A spring-applied motor brake needs a stationary plate that takes 270 N from a friction disc and half of the brake's 4 N m. The disc rubs from 33 to 41 mm diameter, and its 32 mm collar passes through the plate and turns. The plate stands on three 5 mm spacers with 2.7 mm bores, at 23.5 mm radius and 0, 120 and 240° round the shaft, and M2.5 screws run through them. On the same radius, at 45, 165 and 285°, M3 screws with 5.5 mm heads must pass the finished brake from the front. Motor leads run by at 195°, in a channel 11 mm wide from 21.8 mm radius outward. A resin face lies 4.9 mm in front of the disc, the bore around is 57.5 mm, and 3,000 plates a year are wanted.

Only 4.9 mm lies between disc and resin. A plate of 2.8 mm with countersunk screws leaves 2.1 mm free, and each screw still has 1.4 mm of straight hole under its 1.4 mm countersink.

The 33 mm bore clears the turning collar by 0.5 mm all round and ends where the disc begins to rub. The rim is 53.6 mm, which stays 1.9 mm off the surrounding bore. At the M3 screws a 6.6 mm hole would just touch the rim, so these are notches open to the outside, and the heads drop through them. A larger notch passes the leads.

The outline is flat and has no fine teeth or forms, so it is laser-cut from S235 steel, and a jig places the drilled and countersunk holes. The plate is zinc-plated against rust, then ground on both faces. The rubbing face so becomes flat bare steel, and the zinc can't wear off into the brake.

The part in build123d (millimetres):

```python
"""Fixed plate."""

from math import hypot
from build123d import *

M2_5_CLEAR = 2.9
M2_5_SINK = 5.7
LEAD_ANGLE = 195
MOUNT_ANGLE = LEAD_ANGLE - 30
BRAKE_D = 54
BRAKE_CIRCLE_R = 23.5
NOTCH_W = 11
NOTCH_FLOOR = 21.8
NOTCH_R = 2.6
PLATE_T = 2.8
PLATE_BORE = 33
HEAD_NOTCH = 6.6
SPACER_ANGLE = LEAD_ANGLE - 75


def lead_notch(relief=0):
    with BuildSketch() as notch:
        with PolarLocations(NOTCH_FLOOR + NOTCH_W / 2, 1, LEAD_ANGLE):
            RectangleRounded(NOTCH_W + 2 * relief, NOTCH_W + 2 * relief, NOTCH_R)
    return notch.sketch


def brake_plate_outline(bore, slots, relief=0):
    """A plate with the leads' notch and, for each (width, angle), three slots open to the rim."""
    with BuildSketch() as plate:
        Circle(BRAKE_D / 2 - 0.2)
        add(lead_notch(relief), mode=Mode.SUBTRACT)
        for width, angle in slots:
            with PolarLocations(BRAKE_CIRCLE_R + 3, 3, angle):
                SlotCenterToCenter(6, width, mode=Mode.SUBTRACT)
        fillet([v for v in plate.vertices() if hypot(v.X, v.Y) > BRAKE_D / 2 - 0.21 and abs(v.Y) > 0.01], 0.6)
        Circle(bore / 2, mode=Mode.SUBTRACT)
    return plate.sketch


with BuildPart() as plate:
    extrude(brake_plate_outline(PLATE_BORE, [(HEAD_NOTCH, MOUNT_ANGLE)]), PLATE_T)
    with PolarLocations(BRAKE_CIRCLE_R, 3, SPACER_ANGLE), Locations(Plane.XY.reverse()):
        CounterSinkHole(M2_5_CLEAR / 2, M2_5_SINK / 2, counter_sink_angle=90)

result = plate.part
```
